This cover closes the underside of a small servo and carries its circuit board. Datum: the joint with the metal frame above, z = 0, origin in the frame's middle.

- Frame: 40.3 x 20.2 mm, corner radius 1.0, wall 1.1, with screw columns of 2.1 mm radius in the corners.
- Four 2 mm screws at x ±17.9, y ±7.85. Their heads, 3.8 across and 1.7 high, bear at z = -3.6 and mustn't protrude.
- Board 1.0 mm thick, x -2.0 to 17.5, y ±8.75, underside at z = -1.1. Toward the lead it steps in to y ±7.7 from x = 13.2 and to y ±5.4 from x = 15.5; at the motor end its corners are cut off, 0.75 in x by 1.5 in y. Frame ribs hold it down at x = 0 and 12.6 on both sides. It mustn't slide toward the motor.
- Motor 15 mm across at (-10.35, 1.3), reaching z = -3.6 with its wires.
- A rubber lead boot at the +x end: opening 5.4 wide, 1.0 deep in this cover.
- Depth up to 8 mm. Dust, knocks, -20 to +60 °C.
- 20,000 a year.

Ledges, lips and screw seats in one thin shell, 20,000 times a year, call for injection moulding. PA6-GF30 stands the clamping of the screws.

The cover is 5.5 mm deep with a 1.1 mm floor, which leaves 0.8 mm under the motor's wires. Corner recesses 1.9 mm deep sink the 1.7 mm heads, with 0.9 mm of nylon between head and inside. The base edges are bevelled. That would thin the wall at the floor to under 0.5 mm, so a wedge fills the inner corner along each side.

Three lips, 0.8 mm high, enter the frame with 0.15 mm of play and set the cover in both directions. The two side lips locate lengthways on the screw columns, and all three clear the lead. Four ledges carry the board straight below the frame's ribs, so the two trap it without bending it. Two stops beside its edge, 0.2 mm away, keep it off the motor. Ledges and stops run down to the floor with draft, so the core draws straight out.

The part in CadQuery (millimetres):

```python
"""Bottom cover. Here z = 0 is its underside, and the joint with the frame lies at z = 5.5."""

import math
import cadquery as cq

LENGTH = 40.3
WIDTH = 20.2
CORNER_R, WALL, DRAFT = 1.0, 1.1, 0.6
SLOPE = math.tan(math.radians(DRAFT))
INNER_X, INNER_Y = LENGTH / 2 - WALL, WIDTH / 2 - WALL
Z_CASE = 5.5
LIP_W, LIP_H = 0.85, 0.8  # lips that set the shells to each other
CASE_PLAY = 0.15
SCREW_X, SCREW_Y = 17.9, 7.85
SCREWS = [(i * SCREW_X, j * SCREW_Y) for i in (-1, 1) for j in (-1, 1)]
SCREW_HOLE_D = 2.3
POST_R = 2.1
BASE_BEVEL, RECESS_H, RECESS_R, RECESS_WALL = 1.3, 1.9, 2.2, 0.9
BOARD_RIB_XS = (0.0, 12.6)
BOARD_RIB_W = 1.2
SIDE_LIP_X, BOARD_STOP_W, BOARD_STOP_L, BOARD_PLAY = 13.5, 0.7, 2.6, 0.2
BOARD_X0 = -2.0
BOARD_T = 1.0
Z_BOARD = Z_CASE - 0.1 - BOARD_T
WIRE_D = 1.2
Z_LEAD = Z_BOARD + BOARD_T + WIRE_D / 2
NOTCH_W = 5.4
NOTCH_H = 3.0


def corner_blocks(r, height):
    """A block round each case screw, r from it on the inner sides, that runs out past the corner."""
    reach = 4
    return (
        cq.Workplane()
        .rarray(2 * (SCREW_X + reach - r), 2 * (SCREW_Y + reach - r), 2, 2)
        .rect(2 * reach, 2 * reach)
        .extrude(height)
        .edges("|Z")
        .fillet(r)
    )


def room_outline(post_r, inset=0.0):
    """The inside of a shell, between its four screw posts."""
    r = post_r + inset
    x, y = INNER_X - inset, INNER_Y - inset
    a, b = SCREW_X - r, SCREW_Y - r
    points = [
        (x, -b), (x, b), (a, b), (a, y), (-a, y), (-a, b),
        (-x, b), (-x, -b), (-a, -b), (-a, -y), (a, -y), (a, -b), (x, -b),
    ]
    return (
        cq.Sketch()
        .polygon(points)
        .vertices("not (>X or <X or >Y or <Y)")
        .fillet(r)
        .reset()
        .vertices(">X or <X or >Y or <Y")
        .fillet(0.4)
        .reset()
    )


def locating_lips():
    """Three lips that enter the middle case: one between the screw ports at the motor end, two against those at the lead end."""
    side_l = SCREW_X - POST_R - CASE_PLAY - SIDE_LIP_X
    side_y = INNER_Y - CASE_PLAY - LIP_W / 2
    return (
        cq.Sketch()
        .push([(-INNER_X + CASE_PLAY + LIP_W / 2, 0)])
        .rect(LIP_W, 2 * (SCREW_Y - POST_R - CASE_PLAY))
        .reset()
        .push([(SIDE_LIP_X + side_l / 2, side * side_y) for side in (-1, 1)])
        .rect(side_l, LIP_W)
        .reset()
        .vertices()
        .fillet(0.4)
        .reset()
    )


def floor_blocks(points, length, width, top):
    """Drafted blocks that stand on the floor and measure length by width at their top."""
    height = top - WALL
    spread = 2 * height * SLOPE
    return (
        cq.Workplane(origin=(0, 0, WALL))
        .pushPoints(points)
        .rect(length + spread, width + spread)
        .extrude(height, taper=DRAFT)
    )


def skin_outline(inset=0.0):
    return (
        cq.Sketch()
        .rect(LENGTH - 2 * inset, WIDTH - 2 * inset)
        .vertices()
        .fillet(CORNER_R - inset)
        .reset()
    )


def bottom_cover_skin():
    """The bottom cover's outside, still solid: bevelled below, with a recess at each corner for a screw head."""
    height = Z_CASE - RECESS_H
    base = (
        cq.Workplane()
        .rect(LENGTH - 2 * BASE_BEVEL, WIDTH - 2 * BASE_BEVEL)
        .workplane(offset=RECESS_H)
        .rect(LENGTH - 0.2, WIDTH - 0.2)
        .loft()
    )
    return (
        cq.Workplane(origin=(0, 0, RECESS_H))
        .placeSketch(skin_outline(height * SLOPE), skin_outline().moved(cq.Location((0, 0, height))))
        .loft()
        .union(base)
        .cut(corner_blocks(RECESS_R, RECESS_H))
    )


room = (
    cq.Workplane(origin=(0, 0, WALL))
    .placeSketch(
        room_outline(POST_R, (Z_CASE - WALL) * SLOPE),
        room_outline(POST_R).moved(cq.Location((0, 0, Z_CASE - WALL))),
    )
    .loft(ruled=True)
    .cut(corner_blocks(RECESS_R + RECESS_WALL, RECESS_H + RECESS_WALL))
)
for plane, half in (("XZ", INNER_X), ("YZ", INNER_Y)):
    room = room.cut(
        cq.Workplane(plane, origin=(0, 0, WALL))
        .pushPoints([(-half, 0), (half, 0)])
        .polygon(4, 2 * 0.7)
        .extrude(LENGTH / 2, both=True)
    )

cover = bottom_cover_skin().cut(room)

# lips, each on a pad from the floor, and ledges under the board
lips = cq.Workplane(origin=(0, 0, Z_CASE)).placeSketch(locating_lips()).extrude(LIP_H, taper=5)
pad_w = CASE_PLAY + LIP_W + 0.1
end_pad = floor_blocks(
    [(-(INNER_X + 0.1 - pad_w / 2), 0)], pad_w, 2 * (SCREW_Y - POST_R) + 0.4, Z_CASE
)
side_pads = floor_blocks(
    [(SIDE_LIP_X + 3.0 / 2, side * (INNER_Y + 0.1 - pad_w / 2)) for side in (-1, 1)], 3.0, pad_w, Z_CASE
)
ledges = floor_blocks(
    [(x, side * (INNER_Y - 0.4)) for x in BOARD_RIB_XS for side in (-1, 1)], BOARD_RIB_W - 0.2, 1.0, Z_BOARD
)
# stops that keep the board off the motor
stops = floor_blocks(
    [(BOARD_X0 - BOARD_PLAY - BOARD_STOP_W / 2, side * (INNER_Y - BOARD_STOP_L / 2)) for side in (-1, 1)],
    BOARD_STOP_W,
    BOARD_STOP_L + 0.1,
    Z_BOARD + BOARD_T,
)
cover = cover.union(end_pad).union(side_pads).union(lips).union(ledges).union(stops)

screw_holes = cq.Workplane().pushPoints(SCREWS).circle(SCREW_HOLE_D / 2 - 0.05).extrude(Z_CASE)
lead_notch = (
    cq.Workplane("YZ", origin=(INNER_X - 0.5, 0, Z_LEAD))
    .rect(NOTCH_W, NOTCH_H)
    .extrude(WALL + 1)
)
cover = cover.cut(corner_blocks(RECESS_R, RECESS_H)).cut(screw_holes).cut(lead_notch)

result = cover
```
